A sheet-steel terminal box sits on a motor's finned housing. Wires pass from one to the other, and water must not follow them. Positions are from the housing's rear end and its centre line.

- Metal spacers hold the box floor 2.5 mm above the housing: four of 10 mm diameter at 19 and 129 mm, 45 mm to each side, and one of 12 mm at 144 mm on the centre line.
- The screws through the four have sealing washers. The earth screw through the fifth has none, and its thread runs right through the housing's wall into the motor.
- Two wire grommets hang 2 mm below the floor, 20 mm from the end: one 17 mm wide, 7.5 mm to one side, and one 14 mm wide, 9 mm to the other.
- The housing's top is 124 mm wide. Deep grooves run along it from 22.5 mm outwards, and a 0.6 mm score at 19.5 mm.
- The box floor covers the first 158 mm.
- Outdoor-grade ageing is not needed; splashing water and 100 °C are.
- 1,500 a year.

The spacers set the gap, so the gasket only has to fill it, with little force on a thin floor. Closed-cell EPDM sponge does that: 4 mm thick, it is squeezed to 2.5 mm, by 38%. It also sinks into the shallow score, which a hard gasket would bridge.

Two seals count: the one round the wires and the one round the earth screw. For the wires, one slot, 33 x 18 mm, clears both grommets by about half a millimetre. Beside it, just over 5 mm of housing remains before the rounded edge of the first deep groove, and 11 mm towards the rear end. Water in the grooves therefore runs past without reaching the wires. Round the earth screw's spacer, the sponge is nearly 6 mm wide towards the sheet's front edge and over 15 mm towards the grooves, so it keeps water from that screw too.

The rest of the sheet, 156 x 122 mm, supports the floor and keeps dirt out from under it. Its holes clear the spacers: 11 mm for the four, 12.5 mm for the fifth. Everything is a plain outline, cut in one stroke of a steel-rule die.

The model, in CadQuery:

```python
"""Box gasket.

The model's origin is the middle of the sheet's underside; +x points away from the housing's rear end.
The places among the constants count from the motor's mounting face, 209 mm ahead of that end (REAR_X).
"""

import cadquery as cq

FLANGE_T = 25
HOUSING_L = 184
REAR_X = -FLANGE_T - HOUSING_L
LEAD_HOLE_X = -189
SIGNAL_HOLE_Y = 7.5
BOX_GASKET_T = 4
BOX_GASKET_L = 156
BOX_GASKET_W = 122
BOX_GASKET_SLOT = 18
BOX_GASKET_X = REAR_X + BOX_GASKET_L / 2
BOX_SCREWS = [(x, y) for x in (-80, -190) for y in (45, -45)]
SPACER_D = 10
SPACER_SINK_D = SPACER_D + 1
BOND_AT = (-65, 0)
BOND_SPACER_D = 12


def box_gasket_holes():
    holes = [(SPACER_SINK_D, *at) for at in BOX_SCREWS] + [(BOND_SPACER_D + 0.5, *BOND_AT)]
    return [(d, x - BOX_GASKET_X, y) for d, x, y in holes]


gasket = (
    cq.Workplane("XY")
    .rect(BOX_GASKET_L, BOX_GASKET_W)
    .extrude(BOX_GASKET_T)
    .edges("|Z")
    .fillet(4)
)
for d, x, y in box_gasket_holes():
    gasket = gasket.cut(cq.Workplane("XY").center(x, y).circle(d / 2).extrude(BOX_GASKET_T))

# Room for both grommets
grommet_slot = (
    cq.Workplane("XY")
    .center(LEAD_HOLE_X - BOX_GASKET_X, 0)
    .slot2D(2 * SIGNAL_HOLE_Y + BOX_GASKET_SLOT, BOX_GASKET_SLOT, 90)
    .extrude(BOX_GASKET_T)
)

result = gasket.cut(grommet_slot)
```
